The telescopic aerial of a portable radio swings and tilts on this piece. Heights count from the top face of its bush.

- Bush: bore 4.0 mm, 10 mm long, face 9.5 mm across. A wave washer, 0.65 mm high as fitted, and an E-clip for a 3.2 mm groove lie below it.
- Aerial: ends in a tongue 2 mm thick and 7 mm wide with a round end, pivoting at +5.5. It tilts from level to level, 180°, and must stop there.
- Beside the tongue lies a friction washer, 0.4 mm thick with a square end 7 mm wide, which must not turn.
- Two disc springs, 5 mm across, press on that washer with 270 N under the 3.8 mm head of an M2 x 6 screw.
- The tilt slips at 0.2 N m.
- Seen and handled; outdoor use in dry weather.
- 50,000 a year.

Brass C360 is turned from bar, slotted and drilled, then chromed.

The stem is 3.94 mm across, so it swings freely in the bush, and the clip's groove begins 10.65 mm down, which leaves the wave washer its height. When the tilt slips, 200 N mm bends the stem to 33 MPa.

The head is 8 mm across with a round top. Its slot is 2.55 mm wide: tongue, washer and 0.15 mm of play. The slot's floor lies 3.55 mm below the pivot, 0.05 under the tongue's half width. So the tongue turns freely, yet lands on the floor just past level at both ends of the tilt. The same floor keeps the washer's square end from turning.

The near cheek has a 5.1 mm hole, through which screw head and disc springs press directly on the washer. Only the far cheek is threaded, over 2.7 mm. The clamping force thus never bends the cheeks together.

The model, in OpenSCAD:

```openscad
// Fork.

$fn = 96;

EDGE = 0.3;
JOURNAL = 4;
COLLAR_H = 3;
FORK_D = 8;
PIVOT = 5.5;
BUSH_L = 7;
TONGUE_D = 7;
FORK_SLOT = 2.55;
SINK_D = 5.1;

BUSH_END = -COLLAR_H - BUSH_L;
STEM = JOURNAL - 0.06;
CLIP_GROOVE = [3.2, 0.65];

// The end of a stem, with an E-clip's groove whose upper side lies at that z.
function stem_profile(groove) =
    let (r = STEM / 2, low = groove - CLIP_GROOVE[1])
    [
        [0, low - 1.5],
        [r - EDGE, low - 1.5],
        [r, low - 1.5 + EDGE],
        [r, low],
        [CLIP_GROOVE[0] / 2, low],
        [CLIP_GROOVE[0] / 2, groove],
        [r, groove]
    ];

FORK_GROOVE = BUSH_END - 0.65;
SLOT_FLOOR = PIVOT - TONGUE_D / 2 - 0.05;

module fork() {
    r = FORK_D / 2;
    rotate_extrude()
        polygon(concat(
            stem_profile(FORK_GROOVE),
            [[STEM / 2, 0], [r, 0]],
            [for (a = [0 : 360 / $fn : 90]) [r * cos(a), PIVOT + r * sin(a)]]
        ));
}

module slot() {
    translate([-FORK_D, -FORK_SLOT / 2, SLOT_FLOOR])
        cube([2 * FORK_D, FORK_SLOT, 2 * FORK_D]);
}

// the screw's head and its disc springs pass through the near cheek
module sink() {
    translate([0, 0, PIVOT])
        rotate([90, 0, 0])
            cylinder(d = SINK_D, h = FORK_D);
}

// M2 in the far cheek
module thread() {
    translate([0, 0, PIVOT])
        rotate([-90, 0, 0])
            cylinder(r = 1, h = FORK_D);
}

difference() {
    fork();
    slot();
    sink();
    thread();
}
```
